Five places in a cargo drone need the same end stop: both ends of the battery row, both ends of the payload box and the rear of the fuel tank. Each stop is held by two M4 screws 120 mm apart, and its stopping face must stand 14 mm from the line of those screws. The payload box also bolts to it, with M5 screws at 30 mm pitch in a row 14 mm above the seat. Its hardest job is to keep a 45 kg payload from sliding at 1 g, which is 440 N at the height of that row. It works in a dry bay with some vibration. The yearly need is 300.

A foot and an upright face at right angles are an angle section, so I saw the bracket from 25 × 25 × 2 mm 6063-T6 extrusion and drill it. One length serves all five places, and at 300 a year that means one saw stop and one drilling jig.

It is 160 mm long, which puts the two 4.5 mm foot holes 120 mm apart with 20 mm beyond each. They lie 14 mm from the outer face of the upright, the face that does the stopping. Four 5.5 mm holes in the upright, at 15 and 45 mm either side of the middle, take the payload's screws.

If one bracket takes all 440 N, the bending at the heel is about 440 × 13 = 5,700 N mm. Spread over 160 mm of 2 mm sheet that is 54 MPa, well inside what this alloy bears. The box is bolted at both ends, so two brackets normally share it.

The part in FreeCAD (millimetres):

```python
"""Equipment bracket."""

import FreeCAD as App
import Part
from FreeCAD import Vector

M4_CLEAR = 4.5
M5_CLEAR = 5.5
RAIL_X = 60
BRACKET_LEG, BRACKET_T, BRACKET_LENGTH, BRACKET_HOLE, PAYLOAD_HOLES = 25, 2, 160, 14, (-45, -15, 15, 45)


def make_equipment_bracket():
    corner = Vector(-BRACKET_LENGTH / 2, 0, 0)
    base = Part.makeBox(BRACKET_LENGTH, BRACKET_LEG, BRACKET_T, corner)
    wall = Part.makeBox(BRACKET_LENGTH, BRACKET_T, BRACKET_LEG, corner)
    bracket = base.fuse(wall).removeSplitter()

    holes = []
    for x in (-RAIL_X, RAIL_X):
        holes.append(Part.makeCylinder(M4_CLEAR / 2, BRACKET_T + 2, Vector(x, BRACKET_HOLE, -1)))
    for x in PAYLOAD_HOLES:
        holes.append(Part.makeCylinder(M5_CLEAR / 2, BRACKET_T + 2, Vector(x, -1, BRACKET_HOLE), Vector(0, 1, 0)))
    return bracket.cut(holes)


result = make_equipment_bracket()
Part.show(result)
```
